To keep radio noise inside a computer, the steel shells of its network, USB and IEEE 1394 sockets must be bonded to the aluminium rear panel, whose inner face lies 0.6 mm in front of them. In mm from the panel's mid-width and the case's underside, seen from outside, this part must clear two mini-DIN noses of 11 diameter at (-77, 24.7) and (-77, 39.9), and these rectangles: a D-sub flange 31 x 28.8 at (-39.7, 32.6); a network opening 16.8 x 14 at (-12.8, 42.3); USB pairs 14.2 x 14.3 at (-12.8, 26.95) and (29, 26.95); an IEEE 1394 mouth 5.6 x 10.4 at (1.5, 24.8); an optical nose 9.4 x 7.9 at (13.1, 24.4); and a DVI flange with its board, 37 x 11.4 at (18.7, 43.9). We need 2,000 a year, for dry air from -20 to 80 °C.

The gap is small and varies from socket to socket, so the bond has to be soft. Foam plated to conduct right through does this: 1 mm thick, it is squeezed by 40% in the 0.6 mm gap.

One sheet of 128 x 39 mm reaches the network, USB and IEEE 1394 shells and is stuck to the panel in one go, with an adhesive that conducts too. A steel-rule die cuts it, and foam this thin tears at narrow webs, so every web is kept to 3 mm or more.

Two places can't have that. The web between the D-sub and network openings is 2.7 mm. And only 1.2 mm lies between the network opening and the USB pair below it, so a short slot joins the two into one opening. The round holes are 11.6 mm, 0.3 mm clear of the noses all round.

The D-sub opening is 31.6 x 29.4 mm at (-39.7, 32.6), 0.3 mm clear of the flange all round. At 31 x 28.5 mm, centred between the two connectors, it would have no play at the flange's sides and top and overlap it by 0.3 mm below, so foam would get caught under the flange, which must seat on the panel. The play takes the web to the network opening from 3 to 2.7 mm, the only one under 3 mm.

The model, in CadQuery:

```python
"""Port gasket."""

import cadquery as cq

din_at, din_hole = [(-77, 24.7), (-77, 39.9)], 11.6
dvi_at = (18.7, 44.7)
dsub_at = (-39.7, 32.6)
lan_at, lan_window = (-12.8, 42.3), (16.8, 14)
usb_x, usb_h, usb_window = (lan_at[0], 29), (22.8, 31.1), (14.2, 6)
firewire_at, optical_at, optical_window = (1.5, 24.8), (13.1, 24.4), (10, 8.5)
dsub_window = (31.6, 29.4)  # 0.3 clear of the flange all round
gasket_t = 1
gasket_size = (128, 39)
gasket_at = (-23.3, 34)
dvi_size = (37, 34)

part = (
    cq.Workplane("XY")
    .center(*gasket_at)
    .rect(*gasket_size)
    .extrude(gasket_t)
    .edges("|Z")
    .fillet(2)
)
part = part.cut(cq.Workplane("XY").pushPoints(din_at).circle(din_hole / 2).extrude(gasket_t))

usb_pair, usb_middle = (usb_window[0], usb_window[1] + usb_h[1] - usb_h[0]), sum(usb_h) / 2
for size, place in (
    (dsub_window, dsub_at),
    ((dvi_size[0] + 1, 12.4), (dvi_at[0], dvi_at[1] - 1)),
    (usb_pair, (usb_x[1], usb_middle)),
    (usb_pair, (usb_x[0], usb_middle)),
    ((usb_window[0], 4), (usb_x[0], lan_at[1] - lan_window[1] / 2)),
    (lan_window, lan_at),
    ((7, 12), firewire_at),
    (optical_window, optical_at),
):
    part = part.cut(cq.Workplane("XY").center(*place).rect(*size).extrude(gasket_t))

result = part
```
